Joins a drone's motor to the top of its arm. Origin on the motor axis, x outward along the arm, mm.
- Arm: flat top 15 wide, ending at x = 29.5, with M3 threads under it at x = -28 and 25.5.
- Motor: base 30 across with four M3 threads, 3 deep, on a 25 circle at 45 degrees to the arm. Its bell, 44.5 across, turns 9.5 above the base.
- Three wires leave the motor's base 6.3 inboard and enter the arm through a flanged bush at x = -7. The flange is 8.8 across and rises 3.75 above the arm.
- The arm's two screws must be reachable with the motor in place.
- Loads: 22 N upward and 0.4 N m of motor torque.
- Outdoors. 600 a year.

Two sets of screws meet here from opposite sides. The motor's four come from below, and their heads partly overlap the arm, so they must be sunk. The arm's two come from above, just outside the bell, where a key reaches them. Counterbores 2 mm deep on both faces bury every head and leave 2 mm under it, which makes the plate 4 mm thick.

In plan it is a 35 mm disc under the motor on a bar 65 x 15 mm, blended with 8 mm radii. A 42 x 9 mm slot along the middle clears the wires and the bush's flange and saves weight. It leaves 1.2 mm beside the motor screws' counterbores.

Bending between the arm's screws under 22 N stays below 10 MPa, so 6061 aluminium is ample. Both faces have counterbores, so it is milled in two set-ups: the motor's side with the outline, then the arm's side.

CAD program (OpenSCAD, mm):

```openscad
// Motor mount.

$fn = 96;

CLEAR_3 = 3.4;  // clearance hole, M3
ARM_ANGLES = [225, 135, 45, 315];  // of the four motor screws, from x
ARM_W = 15;
ARM_OVER = 29.5;
MOUNT_SCREW_X = [-28, 25.5];
MOUNT_D = 35;
MOUNT_T = 4;
MOUNT_IN = -35.5;
MOUNT_BLEND = 8;
MOUNT_CORNER = 3;
MOUNT_CBORE_D = 6.2;
MOUNT_CBORE_H = 2;
MOUNT_SLOT = [42, 9];
MOTOR_PCD = 25;
eps = 0.01;

module rounded_rectangle(size, r) {
    offset(r = r)
        square([size[0] - 2 * r, size[1] - 2 * r], center = true);
}

module slot(size) {
    hull()
        for (side = [-1, 1])
            translate([side * (size[0] - size[1]) / 2, 0])
                circle(d = size[1]);
}

module plan() {
    difference() {
        offset(r = -MOUNT_BLEND) offset(delta = MOUNT_BLEND)
            union() {
                translate([(MOUNT_IN + ARM_OVER) / 2, 0])
                    rounded_rectangle([ARM_OVER - MOUNT_IN, ARM_W], MOUNT_CORNER);
                circle(d = MOUNT_D);
            }
        slot(MOUNT_SLOT);
    }
}

// Counterbored through hole, down from the origin.
module screw_hole() {
    translate([0, 0, -MOUNT_T - eps])
        cylinder(d = CLEAR_3, h = MOUNT_T + 2 * eps);
    translate([0, 0, -MOUNT_CBORE_H])
        cylinder(d = MOUNT_CBORE_D, h = MOUNT_CBORE_H + eps);
}

module motor_mount() {
    difference() {
        linear_extrude(height = MOUNT_T)
            plan();
        for (x = MOUNT_SCREW_X)
            translate([x, 0, MOUNT_T])
                screw_hole();
        for (a = ARM_ANGLES)
            rotate(a)
                translate([MOTOR_PCD / 2, 0, 0])
                    rotate([180, 0, 0])
                        screw_hole();
    }
}

motor_mount();
```
